The robot's single eye is a lit red dome, the first thing a buyer sees. Design the dome.

It sits on a round ring, 32 mm across. Take the ring's flat front face as datum. Four studs rise from it, 4.9 mm across and 1.7 mm high, at x = ±8, y = ±4. A 5 mm LED on the axis reaches 6.1 mm above the face. The dome should cover the whole ring, spread the light, and stay on when the toy is handled, yet come off by hand so that the ring can be reused. It must survive knocks from a child of eight. 50,000 a year.

Red light has to come through and knocks must not break it, which points to tinted polycarbonate, moulded in a polished cavity. A clear dome of nearly even wall does not spread the light, though: the LED would show through as a bright point. So the core has a matt finish of about Ra 3 µm where it forms the dome's inner face, the sockets' ends included; the outside stays polished. That alone is not enough: the LED's tip lies only 0.9 mm below the matt face, so a clear LED would still show as a bright spot about as wide as itself. The lamp's designer is therefore asked for a milky, diffused LED of the same size, 5 mm across and 6.1 mm above the face, whose whole body glows and lights the dome's sides too. The middle will stay the brightest. The model below shows the shape alone: it carries no surface finish and no LED.

The dome is 32 mm across, flush with the ring, and 8.8 mm high. Its wall is 1.8 mm at the crown, so the inside is 7.0 mm up and clears the LED by 0.9 mm. The rim stands on the ring's face.

Four tubes inside the dome take the studs. Each grips its stud by 0.1 mm on two sides only and can spring oval, which is gentler on this stiff plastic than a full round press fit. They stand clear of the LED, more than 5 mm off the axis. Four short ribs run inward from the rim.

Sockets that end 2.7 mm up, in tubes that are solid above them, would make the plastic 4.1 mm thick over the middle of each socket, more than twice the wall, and leave four sink marks in the polished face. So each socket runs on up to the dome's inner face, which leaves a wall of about 1.7 mm there. Above 2.7 mm it is slightly narrower and tapers, so that it comes off the core.

Everything inside points one way, so the mould needs no slides.

The part in FreeCAD (millimetres):

```python
"""Lens. A dish whose rim stands on the eye ring, with a tube for each stud."""

import math
import FreeCAD as App
import Part
from FreeCAD import Vector

PITCH = 8
BEAM_W = 7.4
AXLE_PLAY = 0.06
STUD_D, STUD_H = 4.9, 1.7
STUD_GRIP = 0.1  # a stud's tube grips on two sides, and springs oval
DRAFT = 0.6  # degrees, on the ribs
SKIN = 1.5  # wall of the rim
EYE_D = 32
EYE_STUDS = [(x * PITCH, y * PITCH / 2) for x in (-1, 1) for y in (-1, 1)]
Z = Vector(0, 0, 1)


def outline(*points):
    """A polyline through points of (radius, height)."""
    return Part.makePolygon([Vector(x, 0, z) for x, z in points])


def dome_arc(top, end):
    """An arc that leaves the z axis level at height top and falls to end, a (radius, height)."""
    x, z = end
    drop = top - z
    radius = (x**2 + drop**2) / (2 * drop)
    half = math.asin(x / radius) / 2
    middle = Vector(radius * math.sin(half), 0, top - radius * (1 - math.cos(half)))
    return Part.Arc(Vector(0, 0, top), middle, Vector(x, 0, z)).toShape()


def turned(*profile):
    """Revolves an outline of (radius, height) about z."""
    section = Part.Face(outline(*profile, profile[0]))
    return section.revolve(Vector(0, 0, 0), Z, 360)


def pocket(length, width, height):
    """A drafted pocket that opens downward, with the middle of its ceiling at the origin."""
    spread = height * math.tan(math.radians(DRAFT))
    wires = []
    for grow, z in ((0, 0), (spread, -height)):
        x, y = length / 2 + grow, width / 2 + grow
        wires.append(Part.makePolygon([
            Vector(-x, -y, z), Vector(x, -y, z), Vector(x, y, z), Vector(-x, y, z), Vector(-x, -y, z)
        ]))
    return Part.makeLoft(wires, True, True)


def stud_socket(depth):
    socket = Part.makeCylinder(STUD_D / 2 + AXLE_PLAY, depth)
    socket = socket.common(Part.makeBox(0.8 * STUD_D, PITCH, depth, Vector(-0.4 * STUD_D, -PITCH / 2, 0)))
    return socket.fuse(Part.makeCylinder((STUD_D - STUD_GRIP) / 2, depth)).removeSplitter()


r, rim, rise, wall = EYE_D / 2, 2.6, 6.2, 1.8
edges = outline((0, rim + rise), (0, rim + rise - wall)).Edges
edges.append(dome_arc(rim + rise - wall, (r - SKIN, rim - 1.7)))  # the inner face, matt to spread the light
edges += outline((r - SKIN, rim - 1.7), (r - SKIN, 0), (r, 0), (r, rim), (r - 1, rim)).Edges
edges.append(dome_arc(rim + rise, (r - 1, rim)))
lens = Part.Face(Part.Wire(edges)).revolve(Vector(0, 0, 0), Z, 360)

tube = Part.makeCone(BEAM_W / 2 - 0.2, BEAM_W / 2 - 0.1, PITCH)
tube = tube.cut(stud_socket(STUD_H + 1))
# each socket runs on, drafted, to the dome's inner face; over a solid tube the polished outer face would sink
tube = tube.cut(Part.makeCone(STUD_D / 2 - 0.1, STUD_D / 2 - 0.2, PITCH, Vector(0, 0, STUD_H + 1)))
tubes = [tube.translated(Vector(x, y, 0)) for x, y in EYE_STUDS]

# ribs from the rim inward
rib = pocket(5, 1.1, PITCH).transformed(
    App.Placement(Vector(r - 3.6, 0, 2.2), App.Rotation(Vector(1, 0, 0), 180)).toMatrix()
)
tubes += [rib.rotated(Vector(0, 0, 0), Z, angle) for angle in (0, 90, 180, 270)]

inside = turned((0, 0), (r - 1.2, 0), (r - 1.2, rim - 0.6), (0.75 * r, rim + 1.7), (r / 2, rim + rise - 2.2), (0, rim + rise - 0.6))
lens = lens.fuse([shape.common(inside) for shape in tubes]).removeSplitter()

result = lens
Part.show(result)
```
